One spare port on the side of our cryopump's vessel leaves the works closed. Design the closure, which the user can take off to fit an instrument; 300 a year.

Measure from the port's face, which lies 156 mm from the pump's axis. The port is 42 mm across with a 15.5 mm bore. Round the bore is a recess, 20.4 mm across and 1.5 mm deep, for a 15 x 2 mm O-ring that needs support from inside. Four M4 threads sit on a 33 mm circle, at 45 degrees to the pump's axis; the screw heads are 7 mm across.

The pump must stay inside a 240 mm radius, which leaves 84 mm outwards. Inside is a vacuum of 1e-9 mbar, so the atmosphere pushes with 0.1 MPa on the sealed area, about 33 N. While the pump warms, 20 kPa pushes the other way. Purge gas reaches 60 °C.

With only 33 N on it, the closure is shaped by its seal and screws. It is a flat disc with a short spigot, turned from stainless 304 and drilled. Electropolishing suits the face that the vacuum sees.

The spigot is 15 mm across, so the O-ring sits on it and cannot be drawn into the bore. It is 3 mm long: 1.5 mm passes through the O-ring's recess and 1.5 mm enters the port's bore, where 0.25 mm of play all round centres the disc. The flat face closes the 1.5 mm recess and squeezes the 2 mm ring by a quarter.

The disc is 42 mm across, like the port. The screw heads reach out to 16.5 + 3.5 = 20 mm from the centre, so they bear fully on it. Four 4.5 mm holes give the M4 screws clearance. The disc is 7 mm thick, which the load does not call for, and both rims are broken by 0.4 mm.

CAD program (FreeCAD, mm):

```python
"""Side blank."""

import FreeCAD as App
import Part
from FreeCAD import Vector
from math import cos, radians, sin


def polar(r, *angles):
    return [(r * cos(radians(a)), r * sin(radians(a))) for a in angles]


def bolt_circle(d, count, start=0):
    return polar(d / 2, *[start + 360 * k / count for k in range(count)])


CLEAR = {4: 4.5, 5: 5.5, 6: 6.6, 8: 9}
SPIGOT = 3
EDGE = 0.4
PORT_D = 42
PORT_T = 7
FOUR_SCREWS = bolt_circle(33, 4, 45)
ELBOW_D = 15
CENTRE = (0, 0)


def disc(d, z0, z1, at=CENTRE):
    x, y = at
    return Part.makeCylinder(d / 2, z1 - z0, Vector(x, y, z0))


def rim(shape, d, *heights):
    return [e for e in shape.Edges
            if isinstance(e.Curve, Part.Circle)
            and abs(2 * e.Curve.Radius - d) < 0.001
            and any((e.Curve.Center - Vector(0, 0, z)).Length < 0.001 for z in heights)]


blank = disc(PORT_D, 0, PORT_T)
blank = blank.makeChamfer(EDGE, rim(blank, PORT_D, 0, PORT_T))
blank = blank.fuse(disc(ELBOW_D, -SPIGOT, 0)).removeSplitter()
blank = blank.cut([disc(CLEAR[4], 0, PORT_T, p) for p in FOUR_SCREWS])

result = blank
Part.show(result)
```
